This deck joins a walking robot's legs to its torso. Datum: midway between the hip axes; x across, y rearward, in mm. Tabs are 2 thick and end flush with a 2 mm deck.

- Hip plates, from below: x ±(18 to 28), at y −14.85 to −12.85 and 20.35 to 22.35.
- Hip anchor blocks, below: M2 at x ±14, y −9.85 and 17.35. The hip plates are screwed to them at x ±8.
- Pillars, above, M2: (0, −35.5), (±32, 43), (0, 48).
- Circuit board spacers, M2: x ±21.5, y −9.5 and 30.
- Side plates, above: x ±(31 to 33), y −3 to 7 and 22 to 32.
- Front ribs, above: x ±(17.65 to 19.65), y −34 to −27.
- Four servo leads a side rise at x ±27, y −1 to 15.5; their plugs, 7.9 × 2.6, must pass.

A stalled hip drive puts 0.22 N m into the rear hip plate. 200 a year, no tooling.

With 24 openings in one flat piece and only 200 a year, laser cutting suits best: all positions come from one cut and there is no tool to pay for. The flush tabs settle the thickness at 2 mm, and acrylic lets the uprights be cemented in.

The slots have 0.2 mm of play and the M2 holes are 2.2 mm. The hip tabs only locate the hip plates, as they can slide down out of their slots. The plates are screwed to the anchor blocks, and these take the stalled drive's 0.22 N m: over the 16 mm between the hip plate's two screws that is about 14 N, a pull on one side and a push on the other.

The leads rise through a 6 × 24 mm window on each side. A plug passes if it is turned lengthwise. The window has 2 mm corner radii, because sharp inside corners start cracks in acrylic. It leaves 1.9 mm to the side plate's slot, the narrowest strip in the deck.

The outline is 79 mm wide and 99.5 mm long, and keeps more than 3 mm outside the side plates' slots.

The part in CadQuery (millimetres):

```python
"""Lower deck."""

from math import hypot
import cadquery as cq

SHEET = 2
PLAY = 0.2  # of a tab in its slot; the laser's kerf offset sets it
CORNER = 0.6  # outer corners of all plates
M2_CLEAR = 2.2
END_PLAY = 0.1
BUSH_FLANGE = 0.3
PIVOT_GAP = BUSH_FLANGE + END_PLAY / 2  # between two plates that swing on a bush
SERVO_FOOT = 16
SPLINE_TOP = 14
HORN_SEAT = SPLINE_TOP + PIVOT_GAP  # from under the ears to the outer face of the driven plate
MOUNT_Y = 8  # face that carries the roll servo's ears
SERVO_GAP = 0.5  # under the roll servo's case
PIVOT_PLATE_Y = MOUNT_Y - SERVO_FOOT - SERVO_GAP  # its rear face
FRONT_PLATE_Y = PIVOT_PLATE_Y - 2 * SHEET - PIVOT_GAP  # rear face of front hip plate
REAR_PLATE_Y = MOUNT_Y + HORN_SEAT  # rear face of rear hip plate
HIP_TAB = (18, 28)
CORNER_X = 11
CORNER_W = 6
CORNER_HOLE = 3
CORNER_YS = (FRONT_PLATE_Y + CORNER_W / 2, REAR_PLATE_Y - SHEET - CORNER_W / 2)
FRONT_PILLAR = (0, -35.5)
REAR_PILLARS = [(32, 43), (-32, 43), (0, 48)]
LOWER_DECK = [(6, -39.5), (8, -38), (27.5, -38), (29, -24.5), (34.5, -14), (38, 3), (39.5, 13.5), (37, 20), (36.5, 45), (27.5, 60), (18, 60), (14, 53)]
CABLE_WINDOW = ((23, 29), (-6, 18))
HATCH_W = 40  # inside width of the torso's hatch, which sets the front ribs' place
RIB_X = HATCH_W / 2 - PIVOT_GAP - SHEET  # inner face of the front ribs
SIDE_X = 31
SIDE_TABS = ((-3, 7), (22, 32))
CHIN_LOWER_TAB = (-34, -27)
BOARD_HOLES = [(x, y) for x in (21.5, -21.5) for y in (-9.5, 30)]


def both_sides(half):
    """A contour that is symmetric about x = 0, from its right half."""
    return [*half, *((-x, y) for x, y in reversed(half) if x)]


def plate(points, radius=CORNER):
    """A plate from its counterclockwise contour, its outer corners eased."""
    ring = zip([points[-1], *points], points, [*points[1:], points[0]])
    outer = [b for a, b, c in ring if (b[0] - a[0]) * (c[1] - b[1]) - (b[1] - a[1]) * (c[0] - b[0]) > 0]
    return (
        cq.Workplane("XY")
        .polyline(points)
        .close()
        .extrude(SHEET)
        .edges("|Z")
        .filter(lambda e: any(hypot(e.Center().x - x, e.Center().y - y) < 1e-3 for x, y in outer))
        .fillet(radius)
    )


def window(xs, ys, play=0):
    """Cutter for an opening of these sizes, on both sides of x = 0."""
    x, y = sum(xs) / 2, sum(ys) / 2
    return (
        cq.Workplane("XY")
        .pushPoints([(x, y), (-x, y)])
        .rect(xs[1] - xs[0] + play, ys[1] - ys[0] + play)
        .extrude(SHEET)
    )


def slot(xs, ys):
    """Cutter for the openings for a pair of tabs of these sizes."""
    return window(xs, ys, PLAY)


def layer(start):
    """The span that a plate's thickness takes."""
    return start, start + SHEET


corner_holes = [(s * (CORNER_X + CORNER_HOLE), y) for s in (1, -1) for y in CORNER_YS]

deck = (
    plate(both_sides(LOWER_DECK))
    .faces(">Z")
    .workplane(origin=(0, 0, SHEET))
    .pushPoints([FRONT_PILLAR, *REAR_PILLARS, *BOARD_HOLES, *corner_holes])
    .hole(M2_CLEAR)
)
for y in (FRONT_PLATE_Y, REAR_PLATE_Y):
    deck = deck.cut(slot(HIP_TAB, layer(y - SHEET)))
for span in SIDE_TABS:
    deck = deck.cut(slot(layer(SIDE_X), span))
deck = deck.cut(slot(layer(RIB_X), CHIN_LOWER_TAB))
deck = deck.cut(window(*CABLE_WINDOW).edges("|Z").fillet(2))

result = deck
```
